A telescopic stay holds open the lid of a mower's electrics box. It needs a lug at each end: one standing on a shelf in the box, one hanging under the lid. Please make one design serve both, 800 a year.

The stay's eyes are 6 mm wide. Its pins are 6 mm in diameter, with 9.6 mm between head and clip, and each pin's axis lies 17 mm from the sheet that the lug is fixed to. The eye swings about the pin as the lid opens through 105 degrees.

A 50 N push on the edge of the open lid, 175 mm from the hinge, becomes about 600 N in the stay, which passes only 15 mm from the hinge. On the lid's lug this acts across its height. Box and lid are painted as finished units, and the pins must still go in afterwards.

The pin's 9.6 mm grip has to hold a 6 mm eye with some side play, so the lug can be 3 mm thick, leaving 0.3 on each side of the eye. I cut it from flat S235, which welds to both sheets.

The hole sits 17 above the foot. It is 6.5 in diameter, since the coating narrows it and the 6 mm pin must still turn. A 7 mm radius round it leaves 3.75 mm of metal.

The crosswise load bends the lug at its foot, so it widens there to 20 mm: 600 × 17 / (3 × 20² / 6) = 51 MPa, of 235. On the shelf the pull runs 4.8 mm beside the plate's middle: 600 × 4.8 / (15 × 3² / 6) = 128 MPa below the hole, and about 256 beside it, where the surface just yields. The outline is symmetrical, so the same piece fits shelf and lid either way round. A laser cuts it complete.

The model, in CadQuery:

```python
"""Stay lug."""

import cadquery as cq

SHEET = 3
STAY_LUG = 17
STAY_EYE_R = 7
STAY_LUG_HOLE = 6.5
height = STAY_LUG
foot = 2 * STAY_EYE_R + 6
r = STAY_EYE_R
hole = STAY_LUG_HOLE
t = SHEET

lug = (
    cq.Workplane("XY")
    .moveTo(-r, height)
    .lineTo(-foot / 2, 0)
    .lineTo(foot / 2, 0)
    .lineTo(r, height)
    .threePointArc((0, height + r), (-r, height))
    .close()
    .moveTo(0, height)
    .circle(hole / 2)
    .extrude(t / 2, both=True)
)

result = lug
```
